- The part holds the window of a drone's camera ball and protects the window's edge.
- Datum: the line of sight, with z 0 at the floor of the recess in the ball's printed plastic shell, pointing outward; mm.
- Recess: 64.6 diameter, about 3.7 deep at its rim. The opening through its floor is 56 diameter, and the straight view through it must not be narrowed.
- Window: coated glass, 60 diameter and 2 thick, lying at z 0.
- Window and part are bonded in, and the joint must keep showers out.
- Loads: wind only. On landing the ball touches the ground elsewhere.
- Sun and up to 45 °C; visible on the finished product.
- 100 a year.

The part is a plain ring, so it is turned. I start from 6061 tube, because a solid bar would lose most of its metal to the bore. Anodising protects it in rain and gives it its colour.

Outside it is 64 mm, which leaves 0.3 mm all round for glue in the recess. At 4 mm high it stands only about 0.3 mm proud of the ball.

From the back a seat of 60.6 x 2.1 mm takes the glass, with 0.3 mm round the edge and 0.1 mm behind the lip. The adhesive fills both gaps, seals them, and keeps metal from pressing on glass as the two expand differently.

The bore is 58 mm, wider than the 56 mm opening behind, so seen along the line of sight the ring hides none of it. Its lip still covers the outer 1 mm of the glass, which therefore can't fall outward if only the glue round the glass fails. The ring itself is held by nothing but its glue in the recess: if that fails, ring and glass can fall out together. The wall round the glass is 1.7 mm. A 0.5 mm chamfer breaks the exposed outer edge.

CAD program (CadQuery, mm):

```python
"""Bezel."""

import cadquery as cq

WINDOW_D = 58
GLASS_D = 60
GLASS_T = 2
BEZEL_D = 64
BEZEL_H = 4
GLASS_SEAT = (GLASS_D + 0.6, GLASS_T + 0.1)

ring = (
    cq.Workplane("XY")
    .circle(BEZEL_D / 2)
    .extrude(BEZEL_H)
    .faces(">Z")
    .edges()
    .chamfer(0.5)
    .faces(">Z")
    .workplane()
    .hole(WINDOW_D)
)
seat = cq.Workplane("XY").circle(GLASS_SEAT[0] / 2).extrude(GLASS_SEAT[1])

result = ring.cut(seat)
```
